Two robot carriages share a track, and each holds out a buffer toward the other. This piece carries the buffer, 285 mm out from the side of the carriage's cross beam, which there is a 75 mm square tube with 6 mm walls and 12 mm corner radii. The buffer points straight out from the tube's mid-height. It has a 30 mm foot and an M10 stud 14 mm long. In a head-on meeting it pushes back with up to 9,900 N, and the two buffers may be 4 mm out of line. The yearly need is 100.

The load is nearly pure compression, so a plain bar does it. The tube's side is flat over 75 − 24 = 51 mm. A 40 mm square bar leaves about 5 mm all round for a fillet weld that stays off the corner radii. The stress along it is 9,900 / 1,600 = 6 MPa, and 4 mm of misalignment adds under 4 MPa in bending.

The buffer's foot needs a solid seat. Less the hole, it covers 628 mm² and presses with 16 MPa. The M10 hole is 22 mm deep with 18 mm of thread, so the 14 mm stud cannot bottom and the foot takes the blow. Bright S235 bar is sawn to 285 mm and tapped in a jig. A tube would be lighter, but would need an end plate for the buffer.

The part in FreeCAD (millimetres):

```python
"""Buffer strut. The origin is on the floor under the carriage's middle: the beam's side is at y = 220, and the bar runs from it along +y, with its axis at x = 100 and the tube's mid-height, z = 456."""

import math
import FreeCAD as App
import Part
from FreeCAD import Vector

TAP_DRILL = {3: 2.5, 4: 3.3, 5: 4.2, 6: 5, 8: 6.8, 10: 8.5, 12: 10.2, 16: 14, 20: 17.5}
SKIM = 0.5  # ground off the seats of weldments


def tapped_hole(face, into, d, depth, thread):
    """A blind hole, tapped so deep, with the drill's point below its depth."""
    r = TAP_DRILL[d] / 2
    point = r / math.tan(math.radians(59))
    return [
        Part.makeCylinder(d / 2, thread, face, into),
        Part.makeCylinder(r, depth, face, into),
        Part.makeCone(r, 0, point, face + into * depth, into),
    ]


TUBE = 75
PLATE_T = 15
BEAM_W = 440
MODULE_Z = 508
BEAM_Z = MODULE_Z + SKIM - PLATE_T - TUBE
STRUT_X, STRUT_Y, STRUT_Z, STRUT = 100, (BEAM_W / 2, 505), BEAM_Z + TUBE / 2, 40  # one on each cross beam, toward the other; their two buffers meet cap to cap
STRUT_HOLE = tapped_hole(Vector(STRUT_X, STRUT_Y[1], STRUT_Z), Vector(0, -1, 0), 10, 22, 18)

result = Part.makeBox(STRUT, STRUT_Y[1] - STRUT_Y[0], STRUT, Vector(STRUT_X - STRUT / 2, STRUT_Y[0], STRUT_Z - STRUT / 2))
for tool in STRUT_HOLE:
    result = result.cut(tool)
result = result.removeSplitter()
Part.show(result)
```
